Design the upper case part of a small servo: it closes the gears, steadies two axes and mounts the servo. Datum: middle of the case base, x toward the motor, z up.

- Middle case: seam z 16.8, 23.8 × 11.5 mm, with a lip 0.5 high, 0.55 in from the outside.
- Aircraft plate: at z 16.8, cut-out 25.5 × 12.5, 2 mm screws at x ±15.
- Output gear, x −6.3: 8.8 mm across, z 20.6 to 25; 5 mm neck above, 33 N sideways. Its lug, 2 wide and 4.1 out, reaches z 26.25, points to −x at neutral and must stop 100° each way.
- Second gear, x −6.3: 9.4 across, to z 17.8.
- Third gear, x −0.6: 9 across to z 20.3, then 3.8; keep it below z 25.1.
- Its 1 mm pin ends at z 26.4, 25 N.
- Thread-forming screws, 1.2 mm: (±10.5, ±4.3), tips z 21.
- Horn: from z 27.9.
- Label: 5.5 × 9.2.

Yearly need: 300,000.

The output bore and the pin's upper seat set the gear centres, so one core forms both in an ABS moulding. The neck runs directly in a 5.08 mm bore: 33 N / (5 × 0.85 mm) is about 8 MPa, low enough for a plain bearing. A low ring on the roof lifts the ceiling to make room for the lug.

Two ribs under the roof stop the lug at 100°, and their undersides keep the gear down. The pin's boss ends at z 25.1 and holds the third gear the same way.

Only the gears need height, so the tower reaches z 27 and the rest stops at z 23, with a shallow recess for the label. Walls are 1.05 mm, eased beside the wheels.

The tabs lie flush with the seam, 1.5 mm thick, with 2.5 mm holes and small coves at their roots. The corner bosses have 0.95 mm pilots, in which the screws cut about 3.5 mm of full thread.

CAD program (FreeCAD, mm):

```python
"""Top cover."""

import math

import FreeCAD as App
import Part
from FreeCAD import Vector

LENGTH, WIDTH = 24, 11.7
COVER_CORNER = 0.65
WALL = 1.05  # thick enough for ABS to fill
DRAFT = 0.6
LOWER_SEAM, UPPER_SEAM, LABEL_DECK, TOWER_TOP = 5.6, 16.8, 23, 27
EDGE, INSIDE_R = 0.3, 0.25
CHAMFER_RUN, CHAMFER_DROP = 1.7, 1.35
TOWER_R, LOBE_X, LOBE_R, LOBE_BLEND = 6.1, -0.9, 3.3, 0.5  # at the foot of their draft
RING_D, RING_TOP_D, RING_HIGH = 9.5, 8.6, 0.5
TAB_SPAN, TAB_THICK, TAB_CORNER, TAB_HOLE, TAB_PITCH = 34.8, 1.5, 1.1, 2.5, 30
LABEL_X = 5.9
LABEL_LONG = 5.5
LABEL_WIDE = 9.2
LABEL_CORNER = 0.4
LABEL_MARGIN = 0.2
LABEL_SUNK = 0.25
NOTCH_DEEP = 1
LIP = 0.5
LIP_HIGH = 0.5
SCREW_X = 10.5
SCREW_Y = 4.3
SCREW_LONG = 20
SCREW_CLEAR, SCREW_PILOT, PILOT_SPARE, BOSS_R, COVER_BOSS_R = 1.3, 0.95, 0.5, 1.65, 1.35
SCREW_SPOTS = [(i * SCREW_X, j * SCREW_Y) for i in (-1, 1) for j in (-1, 1)]
ADDENDUM = 1.1
DEDENDUM = 1.25
BACKLASH = 0.1
STAGE_2 = (0.2, 11, 45, 0.6, -0.07, 20, 1.35, 0.2)
STAGE_4 = (0.3, 10, 27, 0.4, 0.13, 25, DEDENDUM, BACKLASH)
CENTRES = 5.7  # of the last three stages, whose shifts open them to it
OUTPUT_X = -6.3
PIN_X = OUTPUT_X + CENTRES
SEAT_PLAY = 0.03
END_PLAY, WHEEL_GAP, TIP_GAP, PLAY, GAP = 0.2, 0.3, 0.15, 0.1, 0.2
FACE_1, FACE_2, FACE_3, FACE_4 = 0.7, 1.2, 2.2, 4.4  # face widths of the wheels
GEAR_1_Z = 15.6
GEAR_2_Z = GEAR_1_Z + FACE_1 + WHEEL_GAP
GEAR_3_Z = GEAR_2_Z + FACE_2 + WHEEL_GAP
OUTPUT_Z = GEAR_3_Z + FACE_3 + WHEEL_GAP
OUTPUT_WHEEL_TOP = OUTPUT_Z + FACE_4
STACK_CEILING = OUTPUT_WHEEL_TOP + END_PLAY / 2  # both stacks float by END_PLAY under it; the output gear stands in the middle of its float
TOWER_CEILING, RING_CEILING = TOWER_TOP - WALL, TOWER_TOP + RING_HIGH - WALL
PIN_D = 1
PIN_LONG = 11.8
PIN_Z = 14.6
PIN_BOSS_R = 1.2
PIN_ROOM_R = 2.15
TRAVEL, OVERTRAVEL = 90, 10  # each way from neutral; the lug meets its ribs well beyond what a pulse can command
NECK_D, NECK_PLAY = 5, 0.08
LUG_R, LUG_WIDE, STOP_R, STOP_LONG, STOP_THICK = 4.1, 2, 3.5, 2.8, 1.4


def taper(high):
    """How far a drafted wall leans in over a height."""
    return high * math.tan(math.radians(DRAFT))


def lean(z):
    """How far the drafted outside of the case stands in at height z."""
    return taper(z - LOWER_SEAM)


def outline(z, corners):
    """A level wire round corners, each a point (x, y) or an arc (x, y, radius, from, to)."""
    runs = []
    for x, y, *arc in corners:
        if arc:
            r, start, end = arc
            angles = [math.radians(a) for a in (start, (start + end) / 2, end)]
            runs.append([Vector(x + r * math.cos(a), y + r * math.sin(a), z) for a in angles])
        else:
            runs.append([Vector(x, y, z)])
    edges = []
    for run, following in zip(runs, runs[1:] + runs[:1]):
        if len(run) == 3:
            edges.append(Part.Arc(*run).toShape())
        if run[-1].distanceToPoint(following[0]) > 1e-6:
            edges.append(Part.LineSegment(run[-1], following[0]).toShape())
    return Part.Wire(edges)


def both_sides(half):
    """The corners of the +y half, followed by their mirror images."""
    other = []
    for x, y, *arc in reversed(half):
        other.append((x, -y, arc[0], -arc[2], -arc[1]) if arc else (x, -y))
    return half + other


def drafted(plan, high, *sizes):
    """A plan drawn up from the upper seam, narrowing as it goes."""
    foot = outline(UPPER_SEAM, plan(0, *sizes))
    head = outline(UPPER_SEAM + high, plan(taper(high), *sizes))
    return Part.makeLoft([foot, head], True, True)


def drafted_round(r, z, high):
    """A drafted round post on the output axis."""
    return Part.makeCone(r, r - taper(high), high, Vector(OUTPUT_X, 0, z))


def top_edges(shape):
    top = max(e.CenterOfMass.z for e in shape.Edges)
    return [e for e in shape.Edges if e.CenterOfMass.z > top - 0.001]


def rounded_plan(inset, length, width, corner):
    x, y = length / 2 - corner, width / 2 - corner
    r = corner - inset
    return [(x, y, r, 0, 90), (-x, y, r, 90, 180), (-x, -y, r, 180, 270), (x, -y, r, 270, 360)]


def case_plan(inset):
    """The case's outline at the upper seam."""
    step = lean(UPPER_SEAM)
    return rounded_plan(inset, LENGTH - 2 * step, WIDTH - 2 * step, COVER_CORNER - step)


def room_plan(inset):
    """The room inside the walls at the upper seam, less the four screw bosses."""
    step = lean(UPPER_SEAM) + WALL + inset
    x, y, r = LENGTH / 2 - step, WIDTH / 2 - step, COVER_BOSS_R + inset
    return both_sides([
        (x, SCREW_Y - r),
        (SCREW_X, SCREW_Y, r, 270, 180),
        (SCREW_X - r, y),
        (r - SCREW_X, y),
        (-SCREW_X, SCREW_Y, r, 0, -90),
        (-x, SCREW_Y - r),
    ])


def tower_plan(inset, around, side, tower_r, lobe_x, lobe_r):
    """The gear tower within an outline at the upper seam: square at the lead end, round toward the label, with the lobe over the gear pin."""
    # Centre of the blend between tower and lobe
    apart = lobe_x - OUTPUT_X
    reach = tower_r + LOBE_BLEND
    blend_x = (apart**2 + reach**2 - (lobe_r + LOBE_BLEND) ** 2) / (2 * apart)
    blend_y = math.sqrt(reach**2 - blend_x**2)
    at_tower = math.degrees(math.atan2(blend_y, blend_x))
    at_lobe = math.degrees(math.atan2(blend_y, blend_x - apart))
    # Centre of the blend between tower and side wall
    side_y = side - LOBE_BLEND
    side_x = math.sqrt((tower_r - LOBE_BLEND) ** 2 - side_y**2)
    at_side = math.degrees(math.atan2(side_y, side_x))
    lead_end = [corner for corner in around(inset) if corner[0] < 0 < corner[1]]
    return [(lobe_x, 0, lobe_r - inset, -at_lobe, at_lobe)] + both_sides([
        (OUTPUT_X + blend_x, blend_y, LOBE_BLEND + inset, at_lobe + 180, at_tower + 180),
        (OUTPUT_X, 0, tower_r - inset, at_tower, at_side),
        (OUTPUT_X + side_x, side_y, LOBE_BLEND - inset, at_side, 90),
    ] + lead_end)


def wheel_room(stage):
    """The radius that a stage's wheel needs, with the gap round its tips."""
    module, _, teeth, _, shift, *_ = stage
    return module * (teeth / 2 + ADDENDUM + shift) + TIP_GAP


def lip_room():
    """The stepped dust lip of the seam. It stops short of the screw bosses and of the lead end."""
    step = lean(UPPER_SEAM) + LIP
    x, y = SCREW_X - BOSS_R, WIDTH / 2 - step
    end_y = SCREW_Y - BOSS_R
    high = LIP_HIGH + PLAY
    middle = Part.makeBox(2 * x, 2 * y, high, Vector(-x, -y, UPPER_SEAM))
    end = Part.makeBox(LENGTH / 2 - step, 2 * end_y, high, Vector(0, -end_y, UPPER_SEAM))
    return middle.fuse(end).removeSplitter()


def gear_tower():
    side = WIDTH / 2 - lean(UPPER_SEAM)
    tower = drafted(tower_plan, TOWER_TOP - UPPER_SEAM, case_plan, side, TOWER_R, LOBE_X, LOBE_R)
    tower = tower.makeFillet(EDGE, top_edges(tower))
    ring = Part.makeCone(RING_D / 2, RING_TOP_D / 2, RING_HIGH, Vector(OUTPUT_X, 0, TOWER_TOP))
    tower = tower.fuse(ring).removeSplitter()
    tower = tower.makeFillet(EDGE / 2, top_edges(tower))
    foot = [
        e for e in tower.Edges
        if isinstance(e.Curve, Part.Circle)
        and abs(e.Curve.Radius - RING_D / 2) < 0.01
        and abs(e.CenterOfMass.z - TOWER_TOP) < 0.01
    ]
    return tower.makeFillet(EDGE / 2, foot)


def tab_blends():
    """Coves between the tabs and the end walls, which run out round the cover's corners."""
    top = UPPER_SEAM + TAB_THICK
    blends = drafted(case_plan, TAB_THICK + 2 * EDGE)
    slab = Part.makeBox(TAB_SPAN, 2 * WIDTH, TAB_THICK, Vector(-TAB_SPAN / 2, -WIDTH, UPPER_SEAM))
    blends = blends.fuse(slab).removeSplitter()
    foot = [
        e for e in blends.Edges
        if abs(e.CenterOfMass.z - top) < PLAY and e.Length < LENGTH and abs(e.CenterOfMass.x) < LENGTH / 2
    ]
    blends = blends.makeFillet(EDGE, foot)
    long, wide = LENGTH + 2 * EDGE, WIDTH - 2 * lean(top) - EDGE - PLAY
    return blends.common(Part.makeBox(long, wide, 3 * EDGE, Vector(-long / 2, -wide / 2, top - EDGE)))


def mounting_tabs():
    tabs = drafted(rounded_plan, TAB_THICK, TAB_SPAN, WIDTH - 2 * lean(UPPER_SEAM), TAB_CORNER)
    for x in (-TAB_PITCH / 2, TAB_PITCH / 2):
        tabs = tabs.cut(Part.makeCylinder(TAB_HOLE / 2, TOWER_TOP, Vector(x, 0, 0)))
    return tabs.makeFillet(EDGE / 2, top_edges(tabs))


def past_chamfer(inset):
    """All that lies beyond the chamfer at the label's end, or beyond a plane set in from it."""
    block = Part.makeBox(LENGTH, 2 * WIDTH, LENGTH, Vector(-LENGTH / 2, -WIDTH, -inset))
    place = App.Placement(
        Vector(LENGTH / 2 - lean(LABEL_DECK) - CHAMFER_RUN, 0, LABEL_DECK),
        App.Rotation(Vector(0, 0, 1), Vector(CHAMFER_DROP, 0, CHAMFER_RUN)),
    )
    return block.transformed(place.toMatrix())


def gear_room():
    """The hollow of the top cover."""
    ceiling = LABEL_DECK - LABEL_SUNK - WALL
    room = drafted(room_plan, ceiling - UPPER_SEAM)
    room = room.makeFillet(INSIDE_R, top_edges(room))
    room = room.cut(past_chamfer(WALL))
    side = WIDTH / 2 - lean(UPPER_SEAM) - WALL
    tower = drafted(tower_plan, TOWER_CEILING - UPPER_SEAM, room_plan, side, TOWER_R - WALL, PIN_X, PIN_ROOM_R)
    # The lug's track rises under the ring
    track = drafted_round(LUG_R + INSIDE_R, OUTPUT_WHEEL_TOP, RING_CEILING - OUTPUT_WHEEL_TOP)
    track = track.makeFillet(INSIDE_R, top_edges(track))
    # The walls are eased beside the wheels
    wheel = Part.makeCylinder(wheel_room(STAGE_2), GEAR_3_Z + END_PLAY - UPPER_SEAM, Vector(OUTPUT_X, 0, UPPER_SEAM))
    ease = drafted_round(wheel_room(STAGE_4) + PLAY / 2, GEAR_3_Z, OUTPUT_WHEEL_TOP + WHEEL_GAP - GEAR_3_Z)
    for hollow in (tower, track, wheel, ease, lip_room()):
        room = room.fuse(hollow).removeSplitter()
    return room


def countersunk(x, y, z, r, sink_r, deep, angle):
    """A countersunk hole that goes up from its mouth at z."""
    mouth = Vector(x, y, z)
    sink = Part.makeCone(sink_r, 0, sink_r / math.tan(math.radians(angle / 2)), mouth)
    return Part.makeCylinder(r, deep, mouth).fuse(sink)


cover = drafted(case_plan, LABEL_DECK - UPPER_SEAM)
cover = cover.cut(past_chamfer(0))
brow = [
    e for e in cover.Edges
    if abs(e.CenterOfMass.z - LABEL_DECK) < 0.001 and e.CenterOfMass.x > 0 and e.BoundBox.XLength < 0.01
]
cover = cover.makeFillet(2 * EDGE, brow)
rim = [
    e for e in cover.Edges
    if e.BoundBox.ZMin > UPPER_SEAM + 1
    and not (e.Length > WIDTH / 2 and 0 < e.CenterOfMass.x < SCREW_X and abs(e.CenterOfMass.y) < 1)
]
cover = cover.makeFillet(EDGE, rim)
for piece in (gear_tower(), mounting_tabs(), tab_blends()):
    cover = cover.fuse(piece).removeSplitter()
label = rounded_plan(0, LABEL_LONG + 2 * LABEL_MARGIN, LABEL_WIDE + 2 * LABEL_MARGIN, LABEL_CORNER + LABEL_MARGIN)
label = Part.Face(outline(LABEL_DECK, label)).extrude(Vector(0, 0, -LABEL_SUNK))
cover = cover.cut(label.translated(Vector(LABEL_X, 0, 0)))
cover = cover.cut(gear_room())

# Stop ribs for the output gear's lug; their undersides keep the gear down
rib_high = RING_CEILING - STACK_CEILING
neck_room = Part.makeCylinder(NECK_D / 2 + GAP, rib_high, Vector(OUTPUT_X, 0, STACK_CEILING))
for side in (-1, 1):
    corner = Vector(STOP_R - STOP_LONG / 2, side * (LUG_WIDE + STOP_THICK) / 2 - STOP_THICK / 2, STACK_CEILING)
    rib = Part.makeBox(STOP_LONG, STOP_THICK, rib_high, corner)
    rib = rib.rotated(Vector(0, 0, 0), Vector(0, 0, 1), 180 + side * (TRAVEL + OVERTRAVEL))
    rib = rib.translated(Vector(OUTPUT_X, 0, 0)).cut(neck_room)
    cover = cover.fuse(rib).removeSplitter()

# Upper seat of the gear pin
cover = cover.fuse(Part.makeCylinder(PIN_BOSS_R, rib_high, Vector(PIN_X, 0, STACK_CEILING))).removeSplitter()
cover = cover.cut(countersunk(PIN_X, 0, STACK_CEILING, PIN_D / 2, PIN_D / 2 + PLAY, PIN_Z + PIN_LONG + PLAY - STACK_CEILING, 90))

# Plain bearing of the output neck
neck = Vector(OUTPUT_X, 0, RING_CEILING)
cover = cover.cut(Part.makeCylinder((NECK_D + NECK_PLAY) / 2, 2 * WALL, neck))
cover = cover.cut(Part.makeCone(NECK_D / 2 + GAP - SEAT_PLAY, (NECK_D + NECK_PLAY) / 2, GAP, neck))

for x, y in SCREW_SPOTS:
    deep = NOTCH_DEEP + SCREW_LONG + PILOT_SPARE - UPPER_SEAM
    cover = cover.cut(countersunk(x, y, UPPER_SEAM, SCREW_PILOT / 2, SCREW_CLEAR / 2, deep, 60))

result = cover.removeSplitter()
Part.show(result)
```
